- The right half of the cover over a helicopter's back and round its rotor mast.
- Datum: mast axis at ground level; y aft, z up.
- It meets its left twin at the centreline. Two ties under the crown join them, with M5 screws 20 mm from the centreline at y = -615 and 680.
- Seams with other panels: the nose cowl along a line from (y -640, z 1560) to (-700, 1760); the side panels along z = 1560 to y = 700, then up to (780, 1760). Gaps are 1.2 mm.
- Frame ribs at y = -330 and -20 have bonding tabs from z = 1563 up to 1592 and 1626.
- Two nut plates are bonded inside its skin. They take an M5 screw of the nose cowl at (y -665, z 1582) and one of the side cowl at (728, 1585).
- An aerial's housing at y = -500 and the beacon's at y = -310 stand across the centreline. They are bonded to the left twin, and their leads come up through it, 10 mm from the centreline.
- Controls round the mast reach 165 mm from its axis up to z = 1780, and 150 mm above. The top is open at z = 1895.
- Air load 1.4 kPa. Engine heat nearby: it must not feed a fire.
- 20 a year.

For 20 a year a one-sided plug is the cheapest tool that gives a smooth double-curved shell, so the fairing is vacuum-formed and then trimmed. Flame-retardant polycarbonate answers the engine next to it.

The wall is drawn 2 mm throughout. The raised part round the mast is strongly curved and stiffens itself, and the ribs and ties hold the flatter back.

Sheet thins as it stretches, though. The raised part has some 1.7 times the area that it stands on, so 2 mm sheet would leave only about 1.2 mm there. It must be formed from 3 mm sheet, which leaves about 1.8 mm on average round the mast. The back then stays up to 3 mm thick, and stands up to 1 mm proud of the side panels and up to 1.6 mm proud of the nose cowl, whose wall is only 1.4 mm.

Sheet can't follow a sharp inward corner where the raised part meets the back; it would bridge it. So the plug has a radius of 5 mm there, which leaves 3 mm on the outer face of a 2 mm wall. The left twin is asked for the same radius, so that the halves match at the centreline.

Its egg-shaped sections narrow upward, from about 200 mm half width near the back to some 155 at the open top. That clears the controls and lets the shell come off the plug. The crown lies nearly square to that upward pull and needs no draft.

The centre edge is trimmed 0.5 mm short, so the two halves never press on each other. Two 5.5 mm holes take the tie screws. Two 8 mm holes, 10 mm from the centreline, mirror the left twin's lead holes; no lead uses them here, and the two housings cover them. The other edges stop 0.6 mm short of the seam lines, which is half of each gap.

The model, in CadQuery:

```python
"""Right fairing."""

import math
import cadquery as cq

SKIN = 2  # depth of the panels' inner face
SEAM = 1.2
TRIM = 0.5  # room for a trimmed edge
RIDGE = 3  # degrees by which the skin falls away to each side of the crown
POD = [(-1895, 14, 810, 822, 834, 2, 2, 0, 0), (-1888, 47, 780, 824, 866, 2, 2.1, 0.02, 0), (-1865, 89, 742, 830, 912, 2.05, 2.4, 0.08, 0.02),
       (-1810, 136, 700, 843, 980, 2.1, 2.9, 0.2, 0.05), (-1715, 187, 652, 864, 1074, 2.2, 3.6, 0.32, 0.09), (-1570, 250, 594, 898, 1198, 2.3, 4.4, 0.4, 0.13),
       (-1300, 348, 522, 958, 1388, 2.4, 5.8, 0.43, 0.14), (-1020, 419, 494, 1014, 1538, 2.4, 7, 0.43, 0.11), (-680, 468, 484, 1064, 1664, 2.4, 8, 0.41, 0.06),
       (-350, 486, 480, 1096, 1712, 2.45, 8.5, 0.37, 0.03), (-50, 484, 488, 1112, 1718, 2.45, 9, 0.32, 0.01), (250, 466, 510, 1129, 1703, 2.35, 9, 0.25, 0),
       (450, 432, 556, 1152, 1684, 2.2, 8.2, 0.18, 0), (660, 368, 668, 1196, 1657, 2.1, 6.2, 0.1, 0), (900, 288, 860, 1272, 1618, 2.1, 3.9, 0.02, 0),
       (1130, 222, 1068, 1336, 1582, 2.05, 2.5, 0, 0), (1270, 196, 1164, 1366, 1566, 2, 2.05, 0, 0), (1350, 187, 1186, 1375, 1562, 2, 2, 0, 0),
       (1420, 184, 1192, 1377, 1561, 2, 2, 0, 0)]
FAIRING = [(1500, -560, 800, 214), (1600, -510, 640, 204), (1690, -440, 470, 194), (1740, -370, 360, 186), (1790, -300, 290, 178),
           (1850, -225, 228, 168), (1885, -182, 198, 160), (1915, -146, 172, 148)]
FAIRING_TOP = 1895
FOOT_R = 5  # of the plug, where the raised part meets the back
OUTLINE = [(-640, 1560), (700, 1560), (780, 1760), (780, FAIRING_TOP), (-700, FAIRING_TOP), (-700, 1760)]
CORNER_R = 20
CROWN_TIES = [-615, 680]
CROWN_SCREW_X = 20
CROWN_SCREW_CLEAR = 5.5
LEAD_HOLES = [(10, -500), (10, -310)]  # under the crown puck and the beacon hood
LEAD_HOLE_D = 8


def flip(p):
    return cq.Vector(-p.x, p.y, p.z)


def flank(w, high, n, lean, count=10):
    """Points (x, height) at even steps from a section's widest line to its crown or keel."""
    turns = [k * math.pi / 1200 for k in range(601)]
    ridge = math.tan(math.radians(RIDGE)) * w / abs(high)
    fine = []
    for t in turns:
        r = math.sin(t) ** (2 / n)
        u = (1 - lean * r) * abs(math.cos(t)) ** (2 / n) if t < turns[-1] else 0
        fine.append(cq.Vector(w * u, high * r * (1 - ridge * u), 0))
    run = [0]
    for a, b in zip(fine, fine[1:]):
        run.append(run[-1] + (b - a).Length)
    points = [fine[0]]
    for k in range(1, count):
        s = run[-1] * k / count
        i = max(i for i, length in enumerate(run) if length <= s)
        points.append(fine[i] + (fine[i + 1] - fine[i]) * ((s - run[i]) / (run[i + 1] - run[i])))
    return [*points, fine[-1]]


def faired(rows, between=2):
    """More rows, on smooth curves through the given ones."""
    steps = [math.hypot(b[0] - a[0], max(abs(v - u) for u, v in zip(a[1:], b[1:]))) for a, b in zip(rows, rows[1:])]
    rates = [[(v - u) / h for u, v in zip(a, b)] for a, b, h in zip(rows, rows[1:], steps)]
    slopes = [rates[0], *([(p * k + q * h) / (h + k) for p, q in zip(a, b)] for a, b, h, k in zip(rates, rates[1:], steps, steps[1:])), rates[-1]]
    return [*([(1 + 2 * t) * (1 - t) ** 2 * a + t * (1 - t) ** 2 * h * p + t * t * (3 - 2 * t) * b + t * t * (t - 1) * h * q
               for a, b, p, q in zip(rows[k], rows[k + 1], slopes[k], slopes[k + 1])]
              for k, h in enumerate(steps) for t in (i / between for i in range(between))), rows[-1]]


def sunk(grid, depth):
    """A net of points on the left half of a body, moved in along its normals."""
    def normal(i, j):
        ring = grid[i]
        before = ring[j - 1] if j else flip(ring[1])
        after = ring[j + 1] if j + 1 < len(ring) else flip(ring[-2])
        along = cq.Vector(0, 0, 0)
        for k in (i - 1, i):
            if 0 <= k < len(grid) - 1:
                along = along + (grid[k + 1][j] - grid[k][j]).normalized()
        return along.cross((after - ring[j]).normalized() + (ring[j] - before).normalized()).normalized()
    return [[p - normal(i, j) * depth for j, p in enumerate(ring)] for i, ring in enumerate(grid)]


def across(half):
    """A spline through points that run from the left side to the middle plane, and on through their mirror images."""
    points = [*half, *(flip(p) for p in half[-2::-1])]
    return cq.Edge.makeSpline(points, parameters=list(range(len(points))))


def pod(depth=0):
    """The pod's body, so far under its outer face."""
    grid = sunk([[cq.Vector(p.x, y, crease + p.y) for p in [*flank(w, keel - crease, below, tuck)[::-1], *flank(w, crown - crease, above, lean)[1:]]]
                 for y, w, keel, crease, crown, above, below, lean, tuck in faired(POD)], depth)
    for k in (0, -1):
        grid[k] = [cq.Vector(p.x, grid[k][10].y, p.z) for p in grid[k]]
    return cq.Solid.makeLoft([cq.Wire.assembleEdges([across(ring[10:]), across(ring[10::-1])]) for ring in grid])


def fairing(depth=0):
    """The mast fairing's body: egg-shaped sections, widest at the mast."""
    turns = [k * math.pi / 12 for k in range(13)]

    def reach(c, front, rear):
        return c * (rear - front) / 2 + c * c * (rear + front) / 2

    grid = sunk([[cq.Vector(w * math.sin(t), reach(math.cos(t), front, rear), z) for t in turns] for z, front, rear, w in FAIRING], depth)
    for k in (0, -1):
        grid[k] = [cq.Vector(p.x, p.y, FAIRING[k][0] + depth / 5) for p in grid[k]]
    rings = [[*ring, *(flip(p) for p in ring[-2:0:-1])] for ring in grid]
    return cq.Solid.makeLoft([cq.Wire.assembleEdges([cq.Edge.makeSpline(ring, periodic=True, parameters=list(range(len(ring) + 1)))])
                              for ring in rings])


def crown_place(body, x, y):
    """A workplane on the body's crown, square to its skin."""
    line = cq.Edge.makeLine(cq.Vector(x, y, 1500), cq.Vector(x, y, 2000))
    top = max(line.intersect(body).Vertices(), key=lambda v: v.Z)
    skin = min(body.Faces(), key=lambda f: f.distance(top))
    point = top.Center()
    return cq.Workplane(cq.Plane(origin=point, normal=skin.normalAt(point)))


pod_outer = pod()
pod_middle = pod(SKIN / 2)

# the panel as seen from the side, less half a seam all round
part = (
    cq.Workplane("YZ", origin=(TRIM, 0, 0))
    .polyline(OUTLINE)
    .close()
    .offset2D(-SEAM / 2, "intersection")
    .extrude(600)
    .edges("|X")
    .edges("<Z")
    .edges(">Y")
    .fillet(CORNER_R - SEAM / 2)
)

# cut from the left half of the skin
part = part.intersect(pod_outer.fuse(fairing())).cut(pod(SKIN)).cut(fairing(SKIN))

part = part.cut(cq.Workplane("XY", origin=(0, 0, 1500)).pushPoints(LEAD_HOLES).circle(LEAD_HOLE_D / 2).extrude(400))
for y in CROWN_TIES:
    part = part.cut(crown_place(pod_outer, CROWN_SCREW_X, y).circle(CROWN_SCREW_CLEAR / 2).extrude(2 * SKIN, both=True))
part = cq.Workplane(obj=part.solids().val().fix())


def at_foot(edge, inner):
    p = edge.positionAt(0.5)
    return p.x > 50 and abs(p.y) < 600 and 1600 < p.z < 1750 and pod_middle.isInside(p) == inner


# the foot of the raised part, on the outer face and then on the inner
part = part.edges().filter(lambda e: at_foot(e, False)).fillet(FOOT_R - SKIN)
part = part.edges().filter(lambda e: at_foot(e, True)).fillet(FOOT_R)

result = part.mirror("YZ")
```
